- Keeps the alarm's back-up battery in place on the machine deck of a large laboratory freezer, also while the freezer is rolled about.
- Datum: middle of the battery's underside, x along its length. The battery is 151 × 65 × 94 mm high, with 2 mm rounded top edges, and weighs 2.2 kg.
- Its terminals stand on top at x = −62, y = ±22. A fuse holder, 24 × 11 × 30 mm high, is centred on the one at y = −22.
- It stands on a 3 mm steel floor that is free for 30 mm beyond both ends.
- The battery is changed from the +y side, through a 260 mm wide opening 85 mm from its middle.
- Load: 22 N in any level direction (2.2 kg at 1 g).
- Dry, at room temperature.
- 3,000 a year.

The battery must not slide either way, yet has to come out through one opening.

- **Material and process:** one cross-shaped blank of 1.2 mm galvanised steel, laser cut and folded. The zinc is enough in a dry deck, so it needs no paint.
- **Long band:** it runs over the battery lengthwise and ends in two feet, with 7 mm holes 182 mm apart for M6 bolts. Both bolts can be reached from the opening. With feet on the long sides, one bolt would be hidden behind the battery.
- **Band width:** 30 mm passes the fuse holder with 1.5 mm to spare. A 40 mm band would run into it.
- **Short arms:** 40 mm wide, they fold 19 mm down over the long sides with 0.6 mm of play. Without them only friction would stop the battery sliding toward the opening.
- **Bends:** the inside radius is 1.2 mm, less than the battery's 2 mm edge, so the band lies flat on its top.

The part in CadQuery (millimetres):

```python
"""Battery strap."""

import cadquery as cq


def grid(xs, ys):
    return [(x, y) for x in xs for y in ys]


BOX_T = 1.2
BATTERY_SIZE = (151, 65, 94)
STRAP_HOLES = grid((-91, 91), [0])

x, y = [(size + BOX_T) / 2 + 0.6 for size in BATTERY_SIZE[:2]]
z, foot = BATTERY_SIZE[2] + BOX_T / 2, STRAP_HOLES[1][0] + 10
h = BOX_T / 2

# long strap with feet; the inside radius of each bend is one thickness
strap = (
    cq.Workplane("XZ")
    .polyline([
        (-foot, 0), (-x + h, 0), (-x + h, z - h), (x - h, z - h), (x - h, 0), (foot, 0),
        (foot, BOX_T), (x + h, BOX_T), (x + h, z + h), (-x - h, z + h), (-x - h, BOX_T), (-foot, BOX_T),
    ])
    .close()
    .extrude(30 / 2, both=True)
)
strap = (
    strap.edges("|Y and (not (>Z or <Z))")
    .filter(lambda e: abs(e.Center().x) < foot - 1)
    .fillet(BOX_T)
)
strap = (
    strap.edges("|Y and (>Z or <Z)")
    .filter(lambda e: abs(e.Center().x) < foot - 1)
    .fillet(2 * BOX_T)
)

# short strap across the battery
cross = (
    cq.Workplane("YZ")
    .polyline([
        (-y - h, z - 20), (-y - h, z + h), (y + h, z + h), (y + h, z - 20),
        (y - h, z - 20), (y - h, z - h), (-y + h, z - h), (-y + h, z - 20),
    ])
    .close()
    .extrude(40 / 2, both=True)
)
cross = cross.edges("|X and (not (>Z or <Z))").fillet(BOX_T)
cross = cross.edges("|X and >Z").fillet(2 * BOX_T)

holes = cq.Workplane("XY").pushPoints(STRAP_HOLES).circle(3.5).extrude(2 * BOX_T, both=True)

result = strap.union(cross).cut(holes)
```
